- Closes the top of a robot's front half round its lift; taken off to reach the electronics.
- Datum: turning axis and the top of the steel rim that it lies on; front is -y.
- The shell narrows forward: its slanted faces lie on |x| + |y| = 450, its blunt nose at y -361, its sides at x ±325. A rear cover begins at y 0.5, with a 1 mm gap.
- The rim has M4 threads at (±200, -100), (±200, -225) and (±255, -145). Behind y -85 it reaches in only to x ±275, from there to y -210 to x ±185; further forward it closes up to the motor's opening.
- A lift up to 296 mm wide moves in the middle and is lifted out upward for repair. A motor on it has its far corner at (112, -297).
- The load deck, 600 x 860 mm, lies over the whole cover. It comes down to 22 mm above the rim and rises to 83 mm.
- Dry indoor use, hand loads. 300 a year.

This cover is taken off by hand, so it should be light and need no tool but a key. The deck is in the way of lifting it straight off. So the deck is first raised empty, the robot is switched off, and the deck is blocked up over the rear half's rim, as hands go under it. The cover is open to the rear and then slides out forward through the 83 mm gap. The rim supports it, except at each arm's inner rear corner, which hangs free by about 86 mm. Aluminium sheet (5052-H32) of 1.5 mm is enough there too: a hand that presses on the corner with 100 N causes 3 x 100 / 1.5² = 133 MPa, where the sheet yields at about 190. The corner gives way by about 9 mm and springs back. It is laser-cut flat, its edges are broken by 0.3 mm, as hands hold it there, and it is coated. With its low screw heads it stays more than 15 mm below the deck.

The inner opening is 300 mm wide, so the 296 mm lift passes out between the cover's arms once its cable clamp is off. Toward the nose the opening's corners are cut off along |x| + |y| = 428. That keeps 13 mm from the motor's corner and leaves a strip 14 mm wide along the slanted shell. The strip would be weak alone, but it lies on the rim.

The outer edge stays about 1 mm inside the nose and the slanted faces, so no sharp edge stands out. At the sides it stops at x 296.

Six 4.5 mm holes take M4 screws, with half a millimetre of play for the welded rim.

CAD program (CadQuery, mm):

```python
"""Front cover."""

import cadquery as cq

SIDES = (1, -1)  # right, then left
CLEAR = {2.5: 2.9, 3: 3.4, 4: 4.5, 5: 5.5, 6: 6.6, 8: 9, 10: 11, 12: 13.5}  # ISO 273 clearance holes
SKIN = 1.5
SEAM = 1  # between the front and the rear half
VEE = 450
NOSE_Y = -361
VEE_NOSE_R = 80
COVER_HALF = 296
OPENING_HALF = 150
OPENING_FRONT = -322
OPENING_VEE = 428
FRONT_COVER_SCREWS = [(200, -100), (200, -225), (255, -145)]


def both_sides(half):
    """Corners of a shape that is symmetric in x, from those of its right half."""
    return [*half, *[(-x, *rest) for x, *rest in reversed(half)]]


def cover_spots(rows):
    return [(s * x, y) for x, y in rows for s in SIDES]


def top_cover(half, rows):
    corners = both_sides(half)
    part = cq.Workplane("XY").polyline([(x, y) for x, y, r in corners]).close().extrude(SKIN)
    for x, y, r in corners:
        part = part.edges(cq.selectors.NearestToPointSelector((x, y, SKIN / 2))).fillet(r)
    return (
        part.faces(">Z")
        .workplane(origin=(0, 0, SKIN))
        .pushPoints(cover_spots(rows))
        .hole(CLEAR[4])
    )


outer = [(VEE + NOSE_Y - 0.5, NOSE_Y + 1, VEE_NOSE_R), (COVER_HALF, COVER_HALF - VEE + 1.5, 20), (COVER_HALF, -SEAM / 2, 1)]
opening = [
    (OPENING_HALF, -SEAM / 2, 1),
    (OPENING_HALF, OPENING_HALF - OPENING_VEE, 10),
    (OPENING_VEE + OPENING_FRONT, OPENING_FRONT, 10),
]

result = top_cover([*outer, *opening], FRONT_COVER_SCREWS)
```
